The operating console at the front of a robot swings up as a lid. I'm after its outer frame: front and both sides in one. 10 a year.

Datum: centre plane, at the rear edge of the hood's side walls, on the underside of the console's top plate. x points forward, z up.
- Hood walls: y = ±348, from x = 0 to 55. The frame closes between them.
- Top plate: welded on at z = 0, reaching x = 73. The hinges are on it, with their axis at x = 41, z = 6.
- Control panel: set back and welded in behind the front, with its edges at x = 71. It needs an opening 610 wide and 302 high, centred at z = −172.
- One M4 screw on each side, from within, shuts the console at x = 13, z = −313.
- Bumper below: from x = 56 to 96, top at z = −343.

The panel carries about 2.5 kg of screen and keys. The frame is painted, and in full view.

The frame carries little, but it is lifted with the console each time, so it should be light. It is 2 mm of 5052-H32, which bends without cracking and can be welded to top plate and panel. Laser and press brake make it with two bends and no seam in view.

It is a shallow channel, 695 mm wide over the sides, which gives 0.5 mm to the hood's wall on each side. The full 696 mm would leave no room for paint or for the bends' error, and the lid would scrape or jam. The closing screws draw the sides out against the walls. The front lies at x = 73: the panel's edges touch its back at x = 71, and it ends flush with the top plate. The height is 342 mm, which leaves 1 mm above the bumper. The lower rear corners lie 41 mm behind the hinges' axis: left square, they would dip 2.4 mm on the way and catch the bumper's rounded edge by 0.9 mm. So the lower edge of each side is cut at a slant, from x = 26 at the bottom up to z = −339 at x = 0. That keeps the 1 mm all the way, and the cut lies hidden behind the hood's walls.

The opening leaves a border of 42.5 mm at the sides, 21 mm above and 19 mm below. Its corners are rounded to 4 mm. A 4.5 mm hole in each side takes the closing screw, near the lower rear corner.

CAD program (FreeCAD, mm):

```python
"""Console bezel. The brief's datum lies at x = 835, z = 883 here."""

import FreeCAD as App
import Part
from FreeCAD import Vector

HOOD_TOP = 885
SKIN = 2
BEND = 3
SKIRT = 541
TOWER_Y, TOWER_X = 348, 835  # the hood's side walls: their faces toward the console, and their rear edge
CONSOLE_X = 908
CONSOLE_W = 610
CONSOLE_LOW = 560
CONSOLE_HIGH = 862
CONSOLE_SCREW_AT = (848, 570)  # the console hangs on its hinges, and a screw on each side shuts it from within
SIDE_GAP = 0.5  # to each of the hood's walls, for paint and the bends' error
SLANT_LONG, SLANT_RISE = 26, 3  # cut from the lower rear corners, which would catch the bumper as the console swings
Y = Vector(0, 1, 0)
CLEAR = {3: 3.4, 4: 4.5, 5: 5.5, 6: 6.6, 8: 9, 10: 11}


def bent_block(front, side, r):
    """A block from the rear edge to the front, with its two upright front edges rounded."""
    block = Part.makeBox(front - TOWER_X, 2 * side, HOOD_UNDER - SKIRT, Vector(TOWER_X, -side, SKIRT))
    edges = [e for e in block.Edges if e.BoundBox.ZLength > 1 and e.CenterOfMass.x > front - 1]
    return block.makeFillet(r, edges)


HOOD_UNDER = HOOD_TOP - SKIN
SIDE_Y = TOWER_Y - SIDE_GAP

bezel = bent_block(CONSOLE_X, SIDE_Y, BEND + SKIN).cut(bent_block(CONSOLE_X - SKIN, SIDE_Y - SKIN, BEND))

corners = [(TOWER_X, SKIRT), (TOWER_X + SLANT_LONG, SKIRT), (TOWER_X, SKIRT + SLANT_RISE)]
points = [Vector(x, -TOWER_Y, z) for x, z in corners]
slant = Part.Face(Part.makePolygon(points + points[:1])).extrude(Y * (2 * TOWER_Y))
bezel = bezel.cut(slant)

window = Part.makeBox(3 * SKIN, CONSOLE_W, CONSOLE_HIGH - CONSOLE_LOW,
                      Vector(CONSOLE_X - 2 * SKIN, -CONSOLE_W / 2, CONSOLE_LOW))
window = window.makeFillet(4, [e for e in window.Edges if e.BoundBox.XLength > 1])
bezel = bezel.cut(window)

screw = Part.makeCylinder(CLEAR[4] / 2, 2 * TOWER_Y, Vector(CONSOLE_SCREW_AT[0], -TOWER_Y, CONSOLE_SCREW_AT[1]), Y)
bezel = bezel.cut(screw)

result = bezel
Part.show(result)
```
